A sheet steel hood covers the belt pulleys at the front of a stationary gas engine. It hangs from its rear edge on three identical ears, two below and one above. Design the ear.

- Datum: the axis of the one M10 bolt that holds each ear against a flat face.
- The edge of the hood's 3 mm sheet meets the ear's front about 50 mm from the axis. At the upper ear the hood's wall passes 22 mm from the axis, and a socket must fit beside it.
- The hood's length can be matched to the ear's thickness.
- The hood with its covers weighs about 20 kg. At an assumed 3 g in transport that is 600 N across the bolt, and one ear may have to take it all.
- The hood's centre lies 115 mm ahead of the ears, and the bolt rows are 414 mm apart. The upper ear is therefore pulled along its bolt with 600 × 115 / 414 = 170 N.
- Outdoors, in rain and dust.
- 450 a year.

One flat shape has to serve left, right and top, so the ear has no bend and no hand. It is laser-cut from 3 mm S235, which welds to the hood's edge, and is painted with the hood.

The outline is a slot shape 28 mm wide and 78 mm long. The 11 mm bolt hole sits at the centre of one round end; the centre of the other end lies 50 mm away, where the hood's edge crosses. The width leaves 8.5 mm of steel beside the hole and seats the whole bolt head, which is 18.5 mm across its corners.

The pull along the bolt stresses the ear most. The head clamps the ear out to 8 mm, so the lever is 42 mm at most: 170 × 42 / (28 × 3² / 6) = 170 MPa, against 235 MPa yield.

Across the bolt the ear stands on edge. Through the hole's section, 600 × 50 / 368 mm³ gives 82 MPa.

The upper ear can feel both loads at once. At the edge of the bolt head the load across the bolt adds at most 600 × 42 / (3 × 28² / 6) = 64 MPa to the 170 MPa. Together that is 234 MPa, just under yield and with nothing to spare.

The part in CadQuery (millimetres):

```python
"""Guard ear."""

import cadquery as cq

SHEET = 3

HEX = {10: (16, 6.4, 8.4, 1.5, 11)}  # flats, head, nut, pitch, clearance

result = (
    cq.Workplane("YZ")
    .center(25, 0)
    .slot2D(50 + 28, 28)
    .extrude(SHEET)
    .cut(cq.Workplane("YZ").circle(HEX[10][4] / 2).extrude(SHEET))
)
```
